- The frame of a hand riveter: it joins the nose to two levers that draw a rod rearward.
- Datum: the rod's axis, at the line of the lever fulcrums.
- Fulcrums: bushes 8.03 mm across, 25 mm to each side. Lever plates turn above and below, their inner faces 7.2 mm from the middle plane.
- Rod: 13.95 mm across, sliding 11.1 mm.
- Crosshead on the rod: 35 mm wide and 14 mm thick. It sweeps from 10.9 mm ahead of the datum to 21.2 mm behind.
- Nose sleeve: M22 x 1. Its rear end lies 50 mm ahead of the datum; a lock nut bears on the body 73 mm ahead.
- Load: 9,000 N rearward from the sleeve. Each fulcrum takes 4,500 N forward and up to 1,450 N outward.
- Life 50,000 pulls; outdoor use, with some rain.
- 10,000 a year.

The fulcrum loads prise two arms away from a central tube, so the shape is a barrel with a solid wing on each side.

I cast it in A356 by gravity die and heat treat it to T6. Pressure casting would trap gas that blisters in that treatment. The wings are 13.8 mm thick, which leaves the lever plates 0.3 mm of air, and a 3 mm blend eases their roots.

The barrel stops 15 mm ahead of the fulcrums, 4 mm clear of the crosshead. The wings' inner edges stand 19 mm from the axis, 1.5 mm clear of its sides. That leaves only about 2 mm beside each fulcrum hole, on the side away from the load.

The rod runs in a 14 mm bore 30 mm long. The sleeve's thread is tapped 25.5 mm deep. About 22 mm of it engages, so the aluminium threads see roughly 9,000 / (π x 21 x 22 / 2) = 12 MPa. Holes of 8.00 mm hold the bushes by a press fit. Powder coat keeps off the weather.

The part in build123d (millimetres):

```python
"""Body."""

from math import cos, radians, sin
from build123d import *

FULCRUM_Y = 25
BODY_DRAFT = 2
EDGE_R = 1.2
BODY_FRONT, COLLAR_END, BODY_REAR, COLLAR_D, BARREL_D = -73, -53, -15, 30, 28.5
WING_T, WING_INSIDE, WING_END_R, NOTCH_R, STEP_R = 13.8, 19, 8, 3.5, 3
ROOT_R = 3  # blends each wing into the barrel, where the pull prises them apart
WING_EDGE = [(-53, 10.5), (-30, 27), (8, 36)]
MARK_AT, MARK_D, MARK_DEEP = (-27.5, 21), 6.5, 0.3
GUIDE_D, BODY_DRILLED, BODY_TAPPED = 14, 28, 25.5
FULCRUM_HOLE = 8
FINE = 1  # pitch of the nose sleeve's thread
SLEEVE_THREAD = 22


def sind(a): return sin(radians(a))


def cosd(a): return cos(radians(a))


ON_FLOOR = (Align.CENTER, Align.CENTER, Align.MIN)


def turned(*points):
    """Revolves (radius, z) points about z."""
    with BuildSketch(Plane.XZ, mode=Mode.PRIVATE) as section:
        Polygon(*points, align=None)
    return Solid.revolve(Plane.XZ * section.face(), 360, Axis.Z)


def drafted(face, height, angle, edge_radius=0):
    """Raises a face from z = 0 with draft, and rounds its top edges."""
    solid = Solid.extrude(face, (0, 0, height))
    solid = solid.draft([f for f in solid.faces() if abs(f.normal_at().Z) < 0.5], Plane.XY, angle)
    return solid.fillet(edge_radius, solid.edges().group_by(Axis.Z)[-1]) if edge_radius else solid


def body_blank():
    """The body without its bores."""
    tip, middle, end = WING_EDGE
    with BuildPart(mode=Mode.PRIVATE) as part:
        with BuildSketch() as half:
            Polygon((BODY_FRONT, 0), (0, 0), (0, BARREL_D / 2), (COLLAR_END + 1, BARREL_D / 2), (COLLAR_END - 1, COLLAR_D / 2), (BODY_FRONT, COLLAR_D / 2), align=None)
            fillet(half.vertices().filter_by_position(Axis.X, COLLAR_END - 2, COLLAR_END + 2), STEP_R)
        revolve(axis=Axis.X, revolution_arc=180)
        split(bisect_by=Plane((BODY_REAR, 0, 0), z_dir=(-cosd(BODY_DRAFT), 0, -sind(BODY_DRAFT))))
        with BuildSketch(mode=Mode.PRIVATE) as wings:
            with BuildLine():
                ThreePointArc(tip, middle, end)
                Polyline(end, (end[0], WING_INSIDE), (BODY_REAR, WING_INSIDE), (BODY_REAR, 0), (tip[0], 0), tip)
            make_face()
            fillet(wings.vertices().group_by(Axis.X)[-1], WING_END_R)
            fillet(wings.vertices().sort_by_distance((BODY_REAR, WING_INSIDE, 0))[0], NOTCH_R)
            mirror(about=Plane.XZ)
        add(drafted(wings.face(), WING_T / 2, BODY_DRAFT))
        tops = part.faces().filter_by(Plane.XY).group_by(Axis.Z)[-1]
        blended = part.solid().fillet(ROOT_R, tops.edges().filter_by(Axis.X).group_by(SortBy.LENGTH)[-1])
        rims = blended.faces().filter_by(Plane.XY).group_by(Axis.Z)[-1].edges().filter_by(GeomType.CIRCLE)
        add(blended.fillet(EDGE_R, rims), mode=Mode.REPLACE)  # the round runs on over the barrel's rear edge
        mirror(about=Plane.XY)
        add(part.solid().fix(), mode=Mode.REPLACE)
        with Locations(*[(MARK_AT[0], side * MARK_AT[1], WING_T / 2 - MARK_DEEP) for side in (1, -1)]):
            Cone(MARK_D / 2 - MARK_DEEP, MARK_D / 2, MARK_DEEP, align=ON_FLOOR, mode=Mode.SUBTRACT)
    return part.part


tapped, drilled, core = BODY_FRONT + BODY_TAPPED, BODY_FRONT + BODY_DRILLED, (SLEEVE_THREAD - FINE) / 2
bore = turned((0, BODY_FRONT), (SLEEVE_THREAD / 2, BODY_FRONT), (SLEEVE_THREAD / 2, tapped), (core, tapped), (core, drilled),
              (GUIDE_D / 2, drilled), (GUIDE_D / 2, 0), (0, 0))
with BuildPart() as part:
    add(body_blank())
    add(bore, rotation=(0, 90, 0), mode=Mode.SUBTRACT)
    with Locations((0, FULCRUM_Y), (0, -FULCRUM_Y)):
        Hole(FULCRUM_HOLE / 2)

result = part.part
```
